A small digging robot turns its upper deck with an upright gearmotor whose pinion walks round a fixed gear. This part holds that motor in the deck. Datum: the motor's axis and the deck's top face.

- Deck: 4 mm thick, with a 28 mm hole on the axis and M3 threads 19 mm to either side of it along x.
- Motor: 25 mm body standing above the deck, shaft down. Its face has a 7 mm boss, 2.5 mm high, and two M3 threads 17 mm apart, 6 mm deep. The shaft is 12 mm long.
- Pinion: 19 mm across; hub from 4.4 to 8 mm below the datum face, teeth from 8 to 14 mm.
- The gear centres must stay true at 48.5 mm.
- Peak motor torque 0.78 N m.
- A wall stands 15.5 mm from the axis on the +y side; 30 mm is free each way along x.
- Motor and pinion must come out upward together.
- Ten a year, used among sand.

The gear centres matter most, so a 27.96 mm spigot fits the deck's 28 mm hole and centres the motor. The 19 mm pinion passes that hole, and everything lifts out after two screws.

The motor's face sits level with the deck's top, in a 25.4 mm recess. The shaft then ends 12 mm down, inside the whole hub and 4 mm of the teeth. A face on top of the 4 mm flange would end the shaft short of the teeth, with only the hub to drive.

The spigot is 3.8 mm deep, so it stays inside the deck and clear of the hub at 4.4 mm. Countersunk M3 screws from below keep their heads out of the pinion's way.

Ears reach out along x only, because 23 mm would not fit beside the wall. The two deck screws, 38 mm apart, take 0.78 / 0.038 = 21 N each. Aluminium is ample. The plate is milled from both sides, which suits ten a year.

The part in CadQuery (millimetres):

```python
"""Motor plate. Centres the slew motor in the deck, and lifts out upward with motor and pinion."""

import math
import cadquery as cq

PLAY = 0.04
LEAD = 0.3
CLEAR = {2: 2.4, 2.5: 2.9, 3: 3.4, 4: 4.5}  # ISO 273 medium
SINK = {2.5: 5.7, 3: 6.8}  # seats of ISO 10642 heads
MOTOR_BOSS = 7
SLEW_MOTOR_D = 25
SLEW_HOLES = 17
MOTOR_PLATE_T, MOTOR_PLATE_R, MOTOR_PLATE_EAR, MOTOR_PLATE_SPIGOT = 4, 15, 19, (28, 3.8)
SIDES = (-1, 1)

SLEW_MOTOR_SCREWS = [(0, s * SLEW_HOLES / 2) for s in SIDES]

spigot, depth = MOTOR_PLATE_SPIGOT

# Points where the straight flanks touch the ears and the middle circle
ear_r = 4
angle = math.acos((MOTOR_PLATE_R - ear_r) / MOTOR_PLATE_EAR)
ear_x, ear_y = MOTOR_PLATE_EAR + ear_r * math.cos(angle), ear_r * math.sin(angle)
mid_x, mid_y = MOTOR_PLATE_R * math.cos(angle), MOTOR_PLATE_R * math.sin(angle)
tip = MOTOR_PLATE_EAR + ear_r

plate = (
    cq.Workplane("XY")
    .moveTo(ear_x, -ear_y)
    .threePointArc((tip, 0), (ear_x, ear_y))
    .lineTo(mid_x, mid_y)
    .threePointArc((0, MOTOR_PLATE_R), (-mid_x, mid_y))
    .lineTo(-ear_x, ear_y)
    .threePointArc((-tip, 0), (-ear_x, -ear_y))
    .lineTo(-mid_x, -mid_y)
    .threePointArc((0, -MOTOR_PLATE_R), (mid_x, -mid_y))
    .close()
    .extrude(MOTOR_PLATE_T)
)

boss = (
    cq.Workplane("XY")
    .circle((spigot - PLAY) / 2)
    .extrude(-depth)
    .faces("<Z")
    .edges()
    .chamfer(LEAD)
)

result = (
    plate.union(boss)
    .faces(">Z")
    .workplane(origin=(0, 0, 0))
    .hole(SLEW_MOTOR_D + 0.4, MOTOR_PLATE_T)
    .faces(">Z")
    .workplane(origin=(0, 0, 0))
    .hole(MOTOR_BOSS)
    .faces("<Z")
    .workplane(origin=(0, 0, 0))
    .pushPoints(SLEW_MOTOR_SCREWS)
    .cskHole(CLEAR[3], SINK[3], 90)
    .faces(">Z")
    .workplane(origin=(0, 0, 0))
    .pushPoints([(s * MOTOR_PLATE_EAR, 0) for s in SIDES])
    .hole(CLEAR[3])
)
```
